A 200 g battery, about 75 × 38 mm in plan, is strapped to the flat top deck of a racing quadcopter. This piece keeps it from sliding and off the screw heads.

Measured from the point midway between the four motors, x sideways and y rearward, the deck is 27 to 28 mm wide from y = −28 to 29 and up to 33 mm wide near y = 39. Behind that it narrows to 25 mm at y = 45 and 22 mm at y = 60. A window for the battery lead runs from y = 39 to 66 and is up to 12 mm wide. Screw heads 6 mm across stand 0.4 mm proud at (±10.1, ±35.2) and must come out for repair.

Triangular openings have corners at (1.5, 1.5), (10.2, 1.5), (1.5, 11.7); at (9.2, 7.4), (9.2, 23.3), (2.9, 14.8); and at (1.5, 18), (9.2, 28.4), (1.5, 35), all mirrored in both axes. Every gram counts. It lives outdoors; 5,000 a year.

Grip and weather point to EPDM rubber. At 1.5 mm it holds the battery 1.1 mm above the screw heads.

The pad is 88 mm long, more than the battery. It starts behind the front pair of screws and forks round the lead window, so the lead can drop straight through. Its sides follow the deck 0.3 mm inside the edge, which leaves room for placing it by hand.

Two 6.4 mm holes let the rear 6 mm screw heads out without lifting the pad. The deck's triangular openings are repeated to save weight, except the foremost pair, where the front edge is cut back in a V.

The shape is flat with no detail in its thickness, so one steel-rule die cuts it whole from adhesive-backed sheet.

The part in CadQuery (millimetres):

```python
"""Battery pad."""

import cadquery as cq

BATTERY_PAD_T = 1.5
ARM_POST = (10.1, 35.2)
SPINE_X = 13.6
TOP_WAIST = [(SPINE_X, -6, 3), (14.2, -4, 3), (14.2, 4, 3), (SPINE_X, 6, 3), (SPINE_X, 28.8, 2), (15.5, 31, 2), (16.6, 39, 2), (12.7, 44.2, 2)]
LATTICE = [[(1.5, 1.5, 1), (10.2, 1.5, 1), (1.5, 11.7, 1)],
           [(9.2, 7.4, 1), (9.2, 23.3, 1), (2.9, 14.8, 1)],
           [(1.5, 18, 1), (9.2, 28.4, 1), (1.5, 35, 1)]]
LEAD_WINDOW = [(0, 38.5, 2), (6.2, 42.2, 1.5), (4.3, 64.3, 2), (0, 66.1, 3)]
PAD_INSET = 0.3
PAD_FRONT = [(1.6, -17.9, 2), (9.6, -28.3, 2.5), (SPINE_X - PAD_INSET, -26, 2.5)]
PAD_FORK = [(10.6, 60.3, 1.2), (4.8, 59.7, 0.6)]
PAD_SCREW_HOLE = 6.4  # lets the screw out without lifting the pad


def both_sides(points):
    return [(side * x, y) for x, y in points for side in (1, -1)]


def mirrored(corners):
    return [(-x, y, r) for x, y, r in reversed(corners)]


def symmetric(half):
    """The whole outline from its +x half."""
    return half + [c for c in mirrored(half) if c[0]]


def pairs(windows):
    return [w for window in windows for w in (window, mirrored(window))]


def plate(corners, thickness):
    """The plate of the polygon through the corners, each rounded to its radius."""
    body = cq.Workplane("XY").polyline([c[:2] for c in corners]).close().extrude(thickness)
    for x, y, r in corners:
        body = body.edges(cq.selectors.NearestToPointSelector((x, y, thickness / 2))).fillet(r)
    return body


FRONT_LATTICE = [[(x, -y, r) for x, y, r in window] for window in LATTICE]
PAD_OUTLINE = symmetric([*PAD_FRONT, *[(x - PAD_INSET, y, r) for x, y, r in TOP_WAIST], *PAD_FORK, *LEAD_WINDOW[1::-1]])
PAD_WINDOWS = pairs(LATTICE + FRONT_LATTICE[:2])

pad = plate(PAD_OUTLINE, BATTERY_PAD_T)
for window in PAD_WINDOWS:
    pad = pad.cut(plate(window, BATTERY_PAD_T))

screw_holes = (
    cq.Workplane("XY")
    .pushPoints(both_sides([ARM_POST]))
    .circle(PAD_SCREW_HOLE / 2)
    .extrude(BATTERY_PAD_T)
)

result = pad.cut(screw_holes)
```
